Protective earth enters a mains-fed RF generator, protected by a 10 A breaker, at one terminal on its rear panel, which is 1.5 mm steel with a 5.5 mm hole; from there to any cover the resistance may be 0.1 ohm at most. Outside, the terminal takes an M4 ring under an M4 x 8 screw, of which ring and washers use 2.1 mm. Inside, measured from the panel's outer face, an M5 thread must hold the panel, a 0.5 mm toothed washer and a 4.7 mm nut, then separately a 0.8 mm ring, a 0.5 mm washer and a second 4.7 mm nut, in room air, for 300 units a year.

The terminal joins an outside wire, the panel and an inside wire, so I turn it in one piece from 10 mm hexagon bar: brass C360, nickel plated. A spanner on the hexagon holds it while the nuts are tightened.

The M5 stud is 14 mm long. Panel, washers, ring and two nuts add up to 12.7 mm, so both nuts are fully engaged, and the inner wire can come off without loosening the post. Under the hexagon a 1.2 mm neck, 3.8 mm thick, lies within the panel's thickness and lets the hexagon seat flat.

The outer end has an M4 thread 7.5 mm deep; the screw enters 5.9 mm. The drill goes to 9.5 mm, so a 12 mm body keeps 2.5 mm of solid brass above the stud.

Even at the neck's section the whole stud has only 6.6 × 10⁻⁵ × 14/11.3 = 0.08 milliohm.

The part in build123d (millimetres):

```python
"""Earth post."""

from build123d import *

EARTH_POST = dict(flats=10, length=12, stud=5, stud_length=14, tap=4, tap_depth=7.5)
TAP_DEPTH, DRILL_DEPTH = 7.5, 9
ORIGIN = [(0, 0)]
STANDING = (Align.CENTER, Align.CENTER, Align.MIN)
TAP_DRILL = {3: 2.5, 4: 3.3}


def bosses(d, span, points=ORIGIN, plane=Plane.XY, mode=Mode.ADD):
    """Cylinders between two heights over a plane."""
    with Locations(plane.offset(min(span))), Locations(*points):
        Cylinder(d / 2, max(span) - min(span), align=STANDING, mode=mode)


def holes(d, span, points=ORIGIN, plane=Plane.XY):
    bosses(d, span, points, plane, Mode.SUBTRACT)


def hexagon(flats, span, points=ORIGIN, mode=Mode.ADD, turn=30):
    with BuildSketch(Plane.XY.offset(span[0])) as outline, Locations(*points):
        RegularPolygon(flats / 2, 6, major_radius=False, rotation=turn)
    extrude(outline.sketch, span[1] - span[0], mode=mode)


def tapped(d, points, plane=Plane.XY, depth=TAP_DEPTH, drilled=DRILL_DEPTH):
    """Blind tapped holes under a plane."""
    holes(d, (-depth, 0), points, plane)
    holes(TAP_DRILL[d], (-drilled, 0), points, plane)


PITCH, NECK_L, POST_CHAMFER = {2.5: 0.45, 3: 0.5, 4: 0.7, 5: 0.8}, 1.2, 0.4


def post(flats, length, stud, stud_length, tap, tap_depth):
    with BuildPart() as part:
        bosses(flats + 2, (0, length))
        chamfer(part.edges().sort_by(Axis.Z)[-1], 1 + POST_CHAMFER / 2)
        hexagon(flats, (0, length), mode=Mode.INTERSECT, turn=0)
        bosses(stud - 1.5 * PITCH[stud], (-NECK_L, 0))
        bosses(stud, (-stud_length, -NECK_L))
        chamfer(part.edges().sort_by(Axis.Z)[0], POST_CHAMFER)
        tapped(tap, ORIGIN, Plane.XY.offset(length), tap_depth, tap_depth + 2)
    return part.part


result = post(**EARTH_POST)
```
